- Job: keep liquid spilled on a pump's flat steel deck from creeping under a hollow plastic block and through two openings in the deck below it.
- The block's foot is 51 x 83 mm, with walls 3 mm thick; the rear one is thinned from inside to 2.2 mm over a length of 7 mm. It stands on the deck on the outer 1 mm of its walls, and on screw bosses and ribs inside.
- Behind that lip, the foot has a step 0.7 mm deep all round. Two of the bosses and the two ends of a rib close it at a width of 2.2 mm; elsewhere it is open to the inside.
- The nearest screw holes inside begin 4 mm from the block's outer faces.
- One of the deck's two openings, 13.5 mm across, lets a stem through. It begins 2.75 mm from the block's front face, and a spring 11.5 mm across works in the middle of it.
- Four M4 screws pull the block down until its lip touches the deck.
- Liquids: water, salt solutions, 70% ethanol.
- It must stay in place while the block is lowered onto the deck.
- 3,000 a year.

The lip sets the gap at 0.7 mm, so the seal has to be thicker than that and soft enough not to hold the block off its lip. I choose closed-cell, self-adhesive EPDM foam, 1 mm thick. It is squeezed by 0.3 mm, or 30%, and the closed cells don't wick.

The outline is a plain ring, 49 x 81 mm outside and 44.6 x 76.6 mm inside. Its outer edge follows the lip. Its band is 2.2 mm wide, so it covers the step and stands 0.2 mm proud of the wall inside, still 0.8 mm short of the screw holes. It overhangs the edge of the stem's opening by 0.45 mm, which leaves 1.75 mm of the band on the deck there, and 0.55 mm between the foam and the spring. Where the rear wall is thinned, the step presses on only 1.2 mm of the band. That is the seal's narrowest place, so the ring must lie close against the lip there. The corners have a 0.5 mm radius.

Steel-rule dies cut the outline and the opening from sheet. The adhesive face goes onto the block, which carries the ring down with it.

The model, in CadQuery:

```python
"""Gasket. Keeps spills on the deck from the two openings under the block.

Drawn unsqueezed, on the deck at z = 0. The block's end face lies at x = 0, its rear and front faces at y = -46 and y = 37.
"""

import cadquery as cq

REAR_Y = -46
HOLDER_L = 51
HOLDER_FRONT = 37
HOLDER_WALL = 3
GASKET_IN = 1
GASKET_T = 1


def span(u, v, radius):
    """A rounded plate from u[0] to u[1] and from v[0] to v[1]."""
    return (
        cq.Workplane("XY", origin=(u[0], v[0], 0))
        .box(u[1] - u[0], v[1] - v[0], GASKET_T, centered=False)
        .edges("|Z")
        .fillet(radius)
    )


outer, inner = (
    span((inset - HOLDER_L, -inset), (REAR_Y + inset, HOLDER_FRONT - inset), 0.5)
    for inset in (GASKET_IN, HOLDER_WALL + 0.2)
)

result = outer.cut(inner)
```
